Please design the hub inside the shoulder's worm wheel on our prosthetic arm. The wheel is 12 mm wide with a 28 mm bore. A bought tolerance ring, 11 mm wide, sits between wheel and hub and slips at 30 N m, so that a fall does not reach the teeth. The ring needs a smooth 26 mm seat.

The hub itself must not turn. It stands between the two cheeks of a fixed post, with a 2 mm spacer on each side, and has to be tied to those cheeks; they will be drilled to your pattern. A 7.96 mm pivot pin runs through on the axis and turns with the arm.

The wheel is greased, but sweat can get in. We build two arms a year.

Slip torque depends on the seat, so the hub is turned from stainless bar: rust would change the friction. Bore and 26 mm seat are cut in one chucking, which keeps the wheel concentric with the pivot. The hub is 12 mm long, as wide as the wheel, and carries the ring over its full 11 mm.

Three through holes on a 17 mm circle take 4 mm dowels into the cheeks. That circle leaves 2.5 mm of metal both to the 8 mm bore and to the seat. At 30 N m each dowel carries 30 / (3 × 0.0085) = 1,180 N, which is 25 MPa on a 4 × 12 mm hole. The holes in hub and cheeks are first drilled under size. At assembly, with a mandrel through the pivot bore, they are reamed to 3.98 mm through cheeks and hub together, so they line up, and the dowels press in and leave no backlash. Reamed apart, three pressed dowels would not pass through all three walls.

The part in OpenSCAD (millimetres):

```openscad
// Shoulder slip hub.

$fn = 96;
eps = 0.01;

LEAD_IN = 0.3;
PIN_FIT = 0.02;                            // the hole of a pressed m6 dowel is reamed this much under size

SHOULDER_GEARING_FACE = 12;

LIFT_HUB_D = 26;
LIFT_HUB_HALF = SHOULDER_GEARING_FACE / 2;
LIFT_HUB_BORE_R = 4;
LIFT_HUB_CHAMFER = 0.4;

WHEEL_PINS = 3;
WHEEL_PIN_RADIUS = 8.5;
WHEEL_PIN_START = 30;
WHEEL_PIN_D = 4;


module circle_of(count, radius, z, start = 0) {
    for (k = [0 : count - 1])
        rotate([0, 0, start + 360 * k / count])
            translate([radius, 0, z])
                children();
}

// A reamed through hole, going up from its lead-in.
module ream(d, depth) {
    r = d / 2;
    rotate_extrude()
        polygon([
            [0, -eps],
            [r + LEAD_IN + eps, -eps],
            [r, LEAD_IN],
            [r, depth + eps],
            [0, depth + eps]
        ]);
}

module lift_hub() {
    r = LIFT_HUB_D / 2;
    c = LIFT_HUB_CHAMFER;
    rotate_extrude()
        polygon([
            [LIFT_HUB_BORE_R, -LIFT_HUB_HALF],
            [r - c, -LIFT_HUB_HALF],
            [r, -LIFT_HUB_HALF + c],
            [r, LIFT_HUB_HALF - c],
            [r - c, LIFT_HUB_HALF],
            [LIFT_HUB_BORE_R, LIFT_HUB_HALF]
        ]);
}

difference() {
    lift_hub();
    circle_of(WHEEL_PINS, WHEEL_PIN_RADIUS, -LIFT_HUB_HALF, WHEEL_PIN_START)
        ream(WHEEL_PIN_D - PIN_FIT, SHOULDER_GEARING_FACE);
}
```
